The inner side of each exoskeleton knee needs a small link between a bent thigh tube and a pivot hub. The datum is the knee axis, at the face that runs 1.1 mm from the moving shank plate.

The hub is a steel sleeve, 22 mm across and 17.8 mm long. It starts flush with that running face and passes through your part. The tube is steel, 25 mm across, and lies against the opposite face. Its axis runs from a point 78 mm ahead of and 68 mm above the knee axis down to its end, 20 mm ahead and 21 mm above. It can be set to suit any thickness you choose.

Half the weight on one leg, 650 N, acts vertically at the middle of the hub. Both neighbours are welded on. Make four a year; one shape should serve left and right.

Two joints in one plane make this a flat laser-cut plate, in S355 to weld with its neighbours. With no bends or countersinks, it can be turned over for the other leg.

The outline is two circles joined by tangents. The first has a 16 mm radius round a 22.2 mm hole and leaves 4.9 mm of metal for the hub's weld. The second has an 11 mm radius, centred on the tube's line 36 mm ahead and 34 mm up. The round tube touches the plate only along a line and stands 6.6 mm off it at the edges of this end, so the welds run in the two grooves beside that line. The end is narrower than the tube, which leaves both grooves open to the torch.

Thickness is 5 mm. Where the tube ends, the plate is about 26 mm wide. The load's 20 mm lever gives 13 N·m in the plate's plane, or 23 MPa. The hub's middle is 6.4 mm off the plate's middle, which adds 4.2 N·m across the thickness, or about 38 MPa. Both are small against 355.

CAD program (build123d, mm):

```python
"""Inner knee plate.

The origin is on the knee axis at mid-thickness, 2.5 mm from the running face; x points back and y up."""

import math
from collections import namedtuple
from build123d import *

PLATE = 5
SLIP = 0.2  # play of a spigot or tube in a laser-cut hole
Hinge = namedtuple("Hinge", "name pin span thread thread_length head head_height bore bush flange hub outside seat pilot", defaults=[0])  # hub, outside: across the hub and across the seat
SMALL = Hinge("Small", 12, 20, 10, 16, 18, 8, 14, 9, 20, 22, 22, 16)  # ISO 7379 shoulder screw 12 x 20, ISO 3547 bushes 12 x 14 x 9
SMALL_HOLE = SMALL.outside + SLIP
STOP_SLOT = 8.5


def outline(*corners):
    """A face whose edge runs anticlockwise round circles (x, y, r); r = 0 is a sharp corner, and a negative r a hollow."""
    if len(corners) == 1:
        return Pos(*corners[0][:2]) * Face(Wire.make_circle(corners[0][2]))
    sides = []
    for (x0, y0, r0), (x1, y1, r1) in zip(corners, corners[1:] + corners[:1]):
        angle = math.atan2(y1 - y0, x1 - x0) - math.acos((r0 - r1) / math.hypot(x1 - x0, y1 - y0))
        out = Vector(math.cos(angle), math.sin(angle))
        sides.append((Vector(x0, y0) + out * r0, Vector(x1, y1) + out * r1))
    edges = []
    for (start, end), (following, _) in zip(sides, sides[1:] + sides[:1]):
        edges.append(Edge.make_line(start, end))
        if (following - end).length > 1e-6:
            edges.append(Edge.make_tangent_arc(end, end - start, following))
    return Face(Wire(edges))


thick = PLATE
corners = [(0, 0, 16), (-36, 34, 11)]
holes = [(0, 0, SMALL_HOLE)]
slots = ()
windows = ()

with BuildPart() as flat:
    with BuildSketch():
        add(outline(*corners))
        for window in windows:
            add(outline(*window), mode=Mode.SUBTRACT)
        for arc in slots:
            SlotArc(arc, STOP_SLOT, mode=Mode.SUBTRACT)
        for x, y, d in holes:
            with Locations((x, y)):
                Circle(d / 2, mode=Mode.SUBTRACT)
    extrude(amount=thick / 2, both=True)

result = flat.part
```
